A pedestal carries a plastic electronics box 246 mm above a robot's deck. Two posts and two panels form it, 156 x 80 mm in plan. Design the left post.

Datum: the pedestal's middle on the deck, x left, y rearward.

- Deck and box: M5 screws at (58, ±22), from below and from above.
- Panels: 2 mm thick, 104 mm wide, M4 screws at x = 40, z = 22 and 224. The front one lies behind the post's front face and brings its own nuts. The rear one lies on the outside, and its screws need threads in the post.
- Rear face: an M8 aerial at x = 62, z = 117, and an M12 cable gland at x = 62, z = 68.

Someone pushing the robot puts 50 N forward on this post, up to 353 mm above the deck. Cables run inside. Outdoors, ten a year.

A channel of 2 mm 5052-H32, laser cut, bent and powder coated, gives side wall, panel seats and screw tabs in one piece.

The web stands at x = 78. Both flanges are 50 mm wide and reach to x = 28, so the panels overlap them by 24 mm, with the M4 screws in the middle of the overlap. The front flange has 4.5 mm clearance holes, the rear one 5.4 mm holes for clinch nuts. Between the rear panel's edge and the bend there is just room for the gland.

Tabs of 34 mm at top and bottom carry M5 clinch nuts. They are bent last and are 72 mm wide, so they pass between the flanges.

Under the push, the post rocks on its front edge and the rear screw takes 17,650 x 62 / (62² + 18²) = 262 N. Over the 16 mm from screw to bend, on half the tab's width, that makes roughly 175 MPa, where this alloy yields at about 190. That leaves little, so a push test must confirm it.

The model, in FreeCAD:

```python
"""Left post."""

import math
import FreeCAD as App
import Part
from FreeCAD import Vector

CLEAR = {3: 3.4, 4: 4.5, 5: 5.5, 6: 6.6, 8: 9}
CLINCH_HOLE = {3: 4.2, 4: 5.4, 5: 6.4}
SHEET, SHEET_R = 2, 2  # light aluminium sheet and its inside bend radius
PEDESTAL_W = 156
PEDESTAL_D = 80
PEDESTAL_H = 246
PEDESTAL_FLANGE = 50
PEDESTAL_TAB = 34
PEDESTAL_BOLTS = [(x, y) for x in (-58, 58) for y in (-22, 22)]
PANEL_FIXINGS = [(x, z) for x in (-40, 40) for z in (22, 224)]
FITTING_X, AERIAL_Z, LEAD_Z, AERIAL_THREAD, GLAND_THREAD = 62, 117, 68, 8, 12
SIDES = (-1, 1)
Y = Vector(0, 1, 0)
Z = Vector(0, 0, 1)


def bent(start, end, low, high, thick, radius):
    """Section of a sheet bent to a U that is open towards -x. The sizes are those of its outer face."""
    outer = radius + thick
    x, bottom, top = end - outer, low + outer, high - outer  # bend centres

    def line(x1, y1, x2, y2):
        return Part.LineSegment(Vector(x1, y1, 0), Vector(x2, y2, 0)).toShape()

    def bend(y, r, side):
        k = r * math.sqrt(0.5)
        return Part.Arc(Vector(x, y + side * r, 0), Vector(x + k, y + side * k, 0), Vector(x + r, y, 0)).toShape()

    return Part.Face(Part.Wire([
        line(start, low, x, low),
        bend(bottom, outer, -1),
        line(end, bottom, end, top),
        bend(top, outer, 1),
        line(x, high, start, high),
        line(start, high, start, high - thick),
        line(start, high - thick, x, high - thick),
        bend(top, radius, 1),
        line(end - thick, top, end - thick, bottom),
        bend(bottom, radius, -1),
        line(x, low + thick, start, low + thick),
        line(start, low + thick, start, low),
    ]))


rear = 1
fittings = [(AERIAL_Z, AERIAL_THREAD), (LEAD_Z, GLAND_THREAD)]

web, half, curve = PEDESTAL_W / 2, PEDESTAL_D / 2, SHEET + SHEET_R
edge, tab = web - PEDESTAL_FLANGE, web - PEDESTAL_TAB

channel = bent(edge, web, -half, half, SHEET, SHEET_R).extrude(Z * (PEDESTAL_H - 2 * curve))
channel.translate(Z * curve)
flanges = [
    Part.makeBox(PEDESTAL_FLANGE - curve, SHEET, PEDESTAL_H, Vector(edge, s * (half - SHEET / 2) - SHEET / 2, 0))
    for s in SIDES
]
tabs = bent(tab, web, 0, PEDESTAL_H, SHEET, SHEET_R).extrude(Z * (2 * (half - curve)))
tabs.Placement = App.Placement(Y * (half - curve), App.Rotation(Vector(1, 0, 0), 90))
post = channel.multiFuse(flanges + [tabs]).removeSplitter()

holes = [
    Part.makeCylinder(CLINCH_HOLE[5] / 2, PEDESTAL_H + 2, Vector(x, y, -1))
    for x, y in PEDESTAL_BOLTS
]
for side, d in ((rear, CLINCH_HOLE[4]), (-rear, CLEAR[4])):
    for x, z in PANEL_FIXINGS:
        holes.append(Part.makeCylinder(d / 2, SHEET, Vector(x, side * half, z), Y * -side))
for z, thread_d in fittings:
    holes.append(Part.makeCylinder(thread_d / 2 + 0.1, SHEET, Vector(FITTING_X, half, z), Y * -1))

result = post.cut(holes)
Part.show(result)
```
